On a leg exerciser, each side of the frame pivots on a post beside the base. The pivot must stand out from a sliding tube that is set by hand for the patient's thigh. Distances are from the tube's centre, outward.

- Tube: 304 stainless, 16 x 16 x 1.5 mm, running lengthwise; this part crosses it at right angles, with its axis 8.8 mm above the tube's centre, and is fixed to it for good
- Pivot screw: 8 mm shoulder 16 long, then 11 mm of M6 thread; the shoulder ends at 21.5 mm
- Post hub: 27.7 to 36.3 mm, free to turn
- The tube's guide ends 7 mm from this part's axis when pushed home, and this part is the stop
- Load: 370 N in any direction at 32 mm
- Wiped with disinfectant
- Yearly need: 3,000

The guide stops this part 7 mm from its axis, which suggests plain round bar of 14 mm. It is turned from 304, which welds to the tube of the same steel and stands disinfectant.

The bar is 35.5 mm long. It lies in a round notch, 6.2 mm deep, across the top of the tube and reaches the far face, so its lower half can be welded at both side walls, and ends at 27.5 mm, 0.2 mm short of the post's hub.

The outer end is bored 8.03 mm, 6 mm deep, and drilled on for M6 to 20 mm. The screw's shoulder sits in that bore, so the side load bends the 8 mm shoulder and not the thread.

The load acts 24 mm from the tube's face. There the bar is still hollow from the thread's drilling: 370 x 24 / 260 = 34 MPa, far below what 304 bears.

A 0.5 mm chamfer at the mouth of the bore leads the screw's shoulder in.

The model, in build123d:

```python
"""Hip axle. The origin is the middle of its outer end, 27.5 mm out from the tube's centre, and z points outward. SLIDE_X (the tube's centre) and AXLE_END count from the machine's middle."""

from build123d import *

SLIDE_X = 98
SLIDE_W = 16
AXLE_D, AXLE_END, AXLE_SEAT = 14, 125.5, 6  # the hip pivots' shoulders sit in the axles
PIN_D = 8
LEAD_IN = 0.5
AXLE_L, AXLE_THREAD, AXLE_BORE = AXLE_END - SLIDE_X + SLIDE_W / 2, 14, PIN_D + 0.03

with BuildPart() as axle:
    with BuildSketch():
        Circle(AXLE_D / 2)
    extrude(amount=-AXLE_L)
    CounterBoreHole(3, AXLE_BORE / 2, AXLE_SEAT, AXLE_SEAT + AXLE_THREAD)  # M6
    chamfer(axle.faces().sort_by(Axis.Z)[-1].edges(), LEAD_IN)

result = axle.part
```
